The last part of a robot's tow hitch rests on a roll container's deck and carries the hook that grips its end rail.

Datum: hitch yaw pin and floor; y back, z up.

- Rail: front face at y 186, from z 176 to 227; the deck is its top. A container rolled up may stand up to 8 mm high against the coupling and must lift it.
- A jaw bar with pad, 10 mm together, fits between this part and the rail, from z 177 to 227.
- Link: 10 mm cross pin at y 160, z 190; fork 27.6 mm wide inside; bushes 12 mm outside with 1 mm flanges, 0.3 play each side.
- Hook: 15 mm thick, on an 8 mm pin, 24 mm long with 1 mm of chamfer at each end, at y 142, z 168. Its tail reaches 27 mm forward, rises 12 mm to open, and is pressed down by an M10 hand screw at y 122 with up to 2.5 kN. With clamping and towing together, its pin takes up to 4 kN.
- A spring ball in the link, at y 140, should hold it straight.
- Pull 500 N, up to 25° from level.
- 50 a year.

Everything here lies in one upright plane, so I cut the outline by laser from 25 mm S355 plate, then slot, drill, ream and tap it. 25 mm is the fork's 27.6 less flanges and play. As rolled, such plate can be about 1 mm over, more than the 0.6 mm of play in all, so where it is over I mill it down to 25 mm before cutting. Zinc plating protects it.

The lip lies on the deck, 12 mm thick and 26 mm past the rail's face. Its tip slopes up 8 mm, so a high container lifts it. Pulled at 25°, it carries 211 N; at 22 mm from its root that is about 8 MPa.

A 15.5 mm slot from below takes the hook. Its roof at z 180 is 12 mm above the pin and so stops the tail when the hook is open. The cheeks beside it are 4.75 mm each. The pin ends 0.5 mm short of their outer faces, and its last 1 mm is chamfered, so it bears on 3.25 mm of each, and its 4 kN gives some 77 MPa of bearing pressure on them.

Above the slot, 26 mm of metal holds the M10 thread. Two M4 holes take the jaw, and a small side hole seats the ball.

The part in FreeCAD (millimetres):

```python
"""Drawbar."""

import FreeCAD as App
import Part
from FreeCAD import Vector

LEFT = Vector(1, 0, 0)
BACK = Vector(0, 1, 0)
UP = Vector(0, 0, 1)
END_PLAY = 0.3
BUSH_FLANGE = 1
PROFILE = 30
TOW_Z = 231
TONGUE_T = 8
TONGUE_Z = TOW_Z - PROFILE / 2
CLEVIS_GAP = 35
CLEVIS_Z = TONGUE_Z - TONGUE_T - CLEVIS_GAP
PITCH_AT = 40
PITCH_BUSH_OD = 12
LINK_L = 120
JAW_T = 8
JAW_PAD = 2
DRAWBAR_W, DRAWBAR_FROM, DRAWBAR_TOP, JAW_SCREW_ZS = 25, 112, 206, (204, 218)
LIP_L, LIP_T, LIP_RAMP_L, LIP_RAMP_H = 26, 12, 14, 8  # the container's deck lifts the lip by its ramp
HOOK_PIVOT_Y = 142
HOOK_PIVOT_Z = 168
HOOK_PIN_HOLE = 8.2
HOOK_W = 15
HOOK_ROOF = 180
HOOK_PLAY = 0.5
CLAMP_LEVER = 20
DETENT_R = 20
DETENT_SEAT = 3.5
DETENT_SEAT_L = 3
CAGE_AT = 186
CAGE_BASE_Z = 176
CAGE_DECK_Z = 227

YAW_BLOCK_H, YAW_BLOCK_Z = CLEVIS_GAP - 2 * (BUSH_FLANGE + END_PLAY), CLEVIS_Z + BUSH_FLANGE
PITCH_Z, PITCH_PINS = YAW_BLOCK_Z + YAW_BLOCK_H / 2, (PITCH_AT, PITCH_AT + LINK_L)
JAW_BACK = CAGE_AT - JAW_PAD - JAW_T
CLAMP_Y = HOOK_PIVOT_Y - CLAMP_LEVER

foot, top, tip = HOOK_PIVOT_Z - 12, CAGE_DECK_Z + LIP_T, CAGE_AT + LIP_L
side = [(DRAWBAR_FROM, HOOK_ROOF), (HOOK_PIVOT_Y - 12, foot), (HOOK_PIVOT_Y + 12, foot), (JAW_BACK, CAGE_BASE_Z), (JAW_BACK, CAGE_DECK_Z),
        (tip - LIP_RAMP_L, CAGE_DECK_Z), (tip, CAGE_DECK_Z + LIP_RAMP_H), (tip, top), (JAW_BACK - 8, top), (HOOK_PIVOT_Y + 6, DRAWBAR_TOP),
        (DRAWBAR_FROM, DRAWBAR_TOP)]
outline = Part.makePolygon([Vector(-DRAWBAR_W / 2, y, z) for y, z in side + side[:1]])
part = Part.Face(outline).extrude(LEFT * DRAWBAR_W)
part = part.makeFillet(3, [e for e in part.Edges if e.BoundBox.XLength > DRAWBAR_W - 1 and e.CenterOfMass.y < JAW_BACK - 1])
part = part.makeFillet(2, [e for e in part.Edges if e.BoundBox.XLength > DRAWBAR_W - 1 and e.CenterOfMass.y > CAGE_AT])

for y, z, diameter in ((PITCH_PINS[1], PITCH_Z, PITCH_BUSH_OD), (HOOK_PIVOT_Y, HOOK_PIVOT_Z, HOOK_PIN_HOLE)):
    part = part.cut(Part.makeCylinder(diameter / 2, DRAWBAR_W + 2, Vector(-DRAWBAR_W / 2 - 1, y, z), LEFT))

slot_w = HOOK_W + HOOK_PLAY
part = part.cut(Part.makeBox(slot_w, 100, 30, Vector(-slot_w / 2, HOOK_PIVOT_Y - 50, HOOK_ROOF - 30)))
part = part.cut(Part.makeCylinder(5, DRAWBAR_TOP - HOOK_ROOF, Vector(0, CLAMP_Y, HOOK_ROOF), UP))
for z in JAW_SCREW_ZS:
    part = part.cut(Part.makeCylinder(2, 10, Vector(0, JAW_BACK - 10, z), BACK))
part = part.cut(Part.makeCylinder(DETENT_SEAT / 2, DETENT_SEAT_L,
                                  Vector(DRAWBAR_W / 2 - DETENT_SEAT_L, PITCH_PINS[1] - DETENT_R, PITCH_Z), LEFT))

result = part
Part.show(result)
```
